- Gloved fingers pull this to withdraw a sprung locking pin, against about 6 N.
- Datum: z along the pin, outward from the outer face of the jaw that holds the barrel.
- Pin end: a 4.45 mm stem stops at z = 11.5; from there a 3.525 mm peg stands 2.5 mm further.
- Barrel end: 11.5 mm body up to z = 10, then an 8.5 mm spigot to z = 11.5. When released, the knob must land on the spigot's end and so set how far the pin reaches.
- Room: the tool folds about a plane that the knob may not cross, as a second knob comes up behind it. The plane is 16.05 mm from the axis at z = 0 and comes 0.58 mm nearer for each mm of z.
- Must never come off over live equipment.
- Damp vans; 4,000 a year.

The knob is as wide as the folded tool allows. At 14.5 mm across and ending at z = 15.1, with 0.5 mm chamfers, it stays about 0.3 mm short of the folding plane.

It is turned from stainless 303 and pressed on the peg. The reamed hole is 3.5 mm, which gives 0.025 mm of interference and needs no thread that could work loose. The hole is 2.8 mm deep for a 2.5 mm peg, so the knob seats on the stem's shoulder and not on the hole's floor. A small chamfer at the mouth starts the peg.

A recess, 9 mm wide and 1.4 mm deep, takes the barrel's spigot. The spigot is 1.5 mm long, so the recess floor lands on it while the rim stays 0.1 mm off the barrel's shoulder. That gives one definite stop.

The part in CadQuery (millimetres):

```python
"""Knob. z = 0 here is its rim, which lies at z = 10.1 in the brief's datum when released."""

import cadquery as cq

SPIGOT_L = 1.5
KNOB_D = 14.5
KNOB_L = 5
KNOB_EDGE = 0.5
RECESS_D, RECESS_L, KNOB_HOLE, KNOB_HOLE_L, KNOB_MOUTH = 9, SPIGOT_L - 0.1, 3.5, 2.8, 0.15

knob = (
    cq.Workplane("XY")
    .circle(KNOB_D / 2)
    .extrude(KNOB_L)
    .edges("%CIRCLE")
    .chamfer(KNOB_EDGE)
    .cut(cq.Workplane("XY").circle(RECESS_D / 2).extrude(RECESS_L))
    .cut(cq.Workplane("XY").circle(KNOB_HOLE / 2).extrude(RECESS_L + KNOB_HOLE_L))
    .edges(cq.selectors.RadiusNthSelector(0))
    .edges("<Z")
    .chamfer(KNOB_MOUTH)
)

result = knob
```
